Two long members, one on each side, carry a single-axle road trailer that weighs about 2,400 kg loaded; 300 are needed a year. Measured from the member's rear end, the axle's hangers sit beneath it from 1,255 to 1,505 mm, and cross members meet its inner face at 755, 1,405, 2,690 and 3,130 mm. At 3,190 mm on its centreline a drawbar member of the same section leads off, turned 32 degrees inboard. A side lamp needs a 19 mm hole at mid-height, 2,140 mm from the rear, and its cable leaves through the inner face. The worst bending, with road shocks at three times the static load, is 7 kN m at the axle. Wheels and machinery leave 100 mm of width.

The member is long, mostly bent in the vertical plane, and has pieces welded beneath it and to its inner face. A 50 x 150 x 4 mm box section in S235 suits that: it is tall where bending needs it, narrow between wheel and machinery, and closed, so loads off its centreline twist it little. Its section modulus, less what the rounded corners take, is about 50,900 mm³, so 7 kN m gives 138 MPa.

It is sawn from stock. The front end is mitred at 16 degrees, half the drawbar's angle, so that two equal sections meet face to face. One 19 mm drilling passes through both side walls for lamp and cable. At mid-height it lies where the bending stress is close to zero.

The part in CadQuery (millimetres):

```python
"""Side rail."""

from math import radians, tan
import cadquery as cq

RAIL = (50, 150, 4)  # box sections: width, height, wall
RAIL_LENGTH = 3190
TONGUE_ANGLE = 32
MARKER_D, MARKER_X = 19, 2140


def box_section(size, length):
    w, h, t = size
    bore = (
        cq.Workplane("YZ")
        .rect(w - 2 * t, h - 2 * t)
        .extrude(length)
        .edges("|X")
        .fillet(t)
    )
    return (
        cq.Workplane("YZ")
        .rect(w, h)
        .extrude(length)
        .edges("|X")
        .fillet(2 * t)
        .cut(bore)
    )


width, height, _ = RAIL

# The mitre moves the cut by its tangent times y
run = width * tan(radians(TONGUE_ANGLE / 2))
offcut = (
    cq.Workplane("XY")
    .polyline([
        (RAIL_LENGTH + run, -width),
        (RAIL_LENGTH + 2 * width, -width),
        (RAIL_LENGTH + 2 * width, width),
        (RAIL_LENGTH - run, width),
    ])
    .close()
    .extrude(height, both=True)
)

marker_hole = (
    cq.Workplane("XZ")
    .center(MARKER_X, 0)
    .circle(MARKER_D / 2)
    .extrude(width, both=True)
)

result = box_section(RAIL, RAIL_LENGTH + width).cut(offcut).cut(marker_hole)
```
